Where a lifting actuator comes up through a robot's deck, a rubber gaiter keeps rain out, and this part holds the gaiter's flange down on the 2 mm deck. From the centre of the opening, the flange is 144 × 72 mm with 6 mm corners and 2.5 mm thick, and must be squeezed to 2 mm; M4 nuts sit in the deck at ±64 mm lengthwise and ±28 mm across, and the gaiter rises from an oval foot of 116 × 51 mm. Inside it the actuator's 30 mm tube leans back, by 51° from upright with the arm fully raised, when its axis crosses the deck's top 32 mm behind the centre. A second one lies 140 mm to the side, and the robot uses two, so 40 are made a year.

The part has to press a rubber flange evenly and leave the moving gaiter alone. It is a flat frame of 2 mm 5052 aluminium, 150 × 84 mm with 6 mm corners. The gaiter's designer is asked to give the flange the same outline, and holes for all eight screws.

Its opening is a 136 × 56 mm slot. That leaves 10 mm to the gaiter's foot at each end and 2.5 mm at each side, which keeps the rubber off the edge while the arm is low. With the arm fully raised, the leaning tube comes within 4.4 mm of the slot's rear edge, which leaves room for the 2.5 mm rubber. A 130 mm slot would leave 2.5 mm, no more than the rubber's thickness, and pinch the gaiter there. The rim is 7 mm wide at the ends and 14 mm along the sides.

Four 4.5 mm holes take the M4 screws in the corners, where the rounded slot leaves the most metal. With these alone, the long sides would have no screw for 128 mm. Pressing soft rubber in by a fifth takes about 0.5 N/mm², or 7 N per mm of the 14 mm rim. That would bend the 2 mm strip by 7 × 128⁴ / (384 × 70 000 × 9.3) = 7.5 mm even with its ends held stiff, and 0.5 mm is enough to free the rubber. So each long side has holes for two more M4 screws, at ±21 mm lengthwise and 35 mm from the centre line, and the frame is wide enough to leave 4.7 mm of metal on both sides of them. The deck's designer is asked for the four more M4 nuts that they need around each opening. No more than 43 mm of a long side then lies between screws, and by the same sum the strip bends by about 0.1 mm; a spray test has to show that the squeeze suffices.

Laser cutting gives the whole shape in one step, without a tool. Paint protects it outdoors.

The part in FreeCAD (millimetres):

```python
"""Boot plate."""

import FreeCAD as App
import Part
from FreeCAD import Vector

SIDES = (-1, 1)  # right, left
CLEAR = {3: 3.4, 4: 4.5, 5: 5.5, 6: 6.6, 8: 9, 10: 10.5, 12: 12.5}  # clearance holes
BOOT_SLOT = (136, 56)  # clears the gaiter with the arm fully raised
BOOT_PLATE = (150, 84)
BOOT_SCREWS = [(a * x, b * y) for x, y in ((64, 28), (21, 35)) for a in SIDES for b in SIDES]  # in the corners, and along the sides


def slot(length, width, height):
    """A slot with round ends, along x and centred on the origin."""
    r = width / 2
    x = length / 2 - r
    wire = Part.Wire([
        Part.LineSegment(Vector(-x, -r, 0), Vector(x, -r, 0)).toShape(),
        Part.Arc(Vector(x, -r, 0), Vector(x + r, 0, 0), Vector(x, r, 0)).toShape(),
        Part.LineSegment(Vector(x, r, 0), Vector(-x, r, 0)).toShape(),
        Part.Arc(Vector(-x, r, 0), Vector(-x - r, 0, 0), Vector(-x, -r, 0)).toShape(),
    ])
    return Part.Face(wire).extrude(Vector(0, 0, height))


length, width = BOOT_PLATE
plate = Part.makeBox(length, width, 2, Vector(-length / 2, -width / 2, 0))
corners = [e for e in plate.Edges if e.BoundBox.ZLength > 1]
plate = plate.makeFillet(6, corners)

plate = plate.cut(slot(*BOOT_SLOT, 4).translated(Vector(0, 0, -1)))
plate = plate.cut([Part.makeCylinder(CLEAR[4] / 2, 4, Vector(x, y, -1)) for x, y in BOOT_SCREWS])

result = plate
Part.show(result)
```
